A van's upward-opening side door has no outside handle; at each lower corner this part both receives the lock's bolt and gives the hand a hold. It closes the top of a notch 230 mm long in the door, between a skin and a liner 24 apart. The bolt, 12 in diameter, rises 12 into it at the notch's middle, and the lock's case below covers 55 to each side of the bolt. Shifting cargo pushes the door outward with 1.3 kN at each bolt, and a gloved finger pulls with about 35 N. It is exposed to rain and salt; 1,200 a year.

Bolt and fingers both need upright openings in a bar that fills the door's thickness. I saw 24 x 24 bar in 6061-T6 to 229 mm, which leaves 1 mm of play in the notch, and mill three slots right through it.

The middle slot is 13 wide, so the door can't rattle much on a 12 bolt. It is 34 long, so the door may sit up to 11 mm fore or aft of its lock. This leaves a wall of 5.5 mm. As a beam 34 long, held at both ends, and 12 high, the depth that the bolt reaches, it sees about 90 MPa under 1.3 kN.

Two finger slots, 50 x 16, lie 84 to each side. They begin 59 from the bolt and so clear the lock's case. Either one can be used, and the bar fits both ways round. Tumbling rounds the edges for the hand, and powder coat keeps salt off.

The model, in CadQuery:

```python
"""Door striker, about its middle: z runs along the notch, y is upright and x goes through the door's thickness."""

import cadquery as cq

CORE_T = 24
DOOR_NOTCH = (230, 33)
STRIKER_H = 24
STRIKER_SLOT = (34, 13)
FINGER_SLOT, FINGER_SLOT_Y = (50, 16), 84  # to each side of the lock's case: fingers pull the door open by them
SIDES = (1, -1)  # left, right

slots = (
    cq.Workplane("XZ")
    .slot2D(*STRIKER_SLOT, angle=90)
    .pushPoints([(0, s * FINGER_SLOT_Y) for s in SIDES])
    .slot2D(*FINGER_SLOT, angle=90)
    .extrude(STRIKER_H, both=True)
)

result = cq.Workplane("XY").box(CORE_T, STRIKER_H, DOOR_NOTCH[0] - 1).cut(slots)
```
